Low down at each end of a laser cutter's bed, one member ties the left leg to the right leg so that the bed doesn't rack sideways. Heights are from the floor.

- Legs: mild steel tube, 160 mm square, inner faces 1460 apart, standing from 32 to 440 high. The member lies on their centre line.
- When the carriage brakes, it pushes the bed sideways with up to 2.1 kN, taken at 680 high. Assume one pair of legs takes it all.
- At the rear, a 200 x 120 mm air duct rests on the member's top, at 305.
- Also at the rear, flat plates are fixed both to the member and to a tube above it. That tube's rear face is 50 mm behind the legs' centre line.
- The joints are permanent.
- Make 400 a year, one shape for front and rear.

A square tube of S235, sawn to 1460 mm, fits between the legs and is welded to their faces. Stock tube needs only a saw cut.

The brief fixes one dimension. The rear plates must lie flat against this member and the tube above, whose face is 50 mm behind the centre line. A 100 mm section puts both faces in one plane.

The load then checks easily. Half of 2.1 kN at each leg, 0.68 m up, makes 714 N m at most. With 6 mm walls the section modulus is about 63 cm³, so the stress is 11 MPa. The closed section also holds the corner to each leg stiff. The flat top between the rounded corners carries the duct.

The part in CadQuery (millimetres):

```python
"""Cross tie. The origin is at its middle, 255 above the floor; x runs from leg to leg and z points up."""

import cadquery as cq

LEG = 160
LEG_X = 810
TIE = 100
TIE_WALL = 6
INNER_X = LEG_X - LEG / 2


def bar(size, r):
    """A square bar with round corners, from leg to leg."""
    return cq.Workplane("YZ").rect(size, size).extrude(INNER_X, both=True).edges("|X").fillet(r)


tie = bar(TIE, 2 * TIE_WALL).cut(bar(TIE - 2 * TIE_WALL, TIE_WALL))

result = tie
```
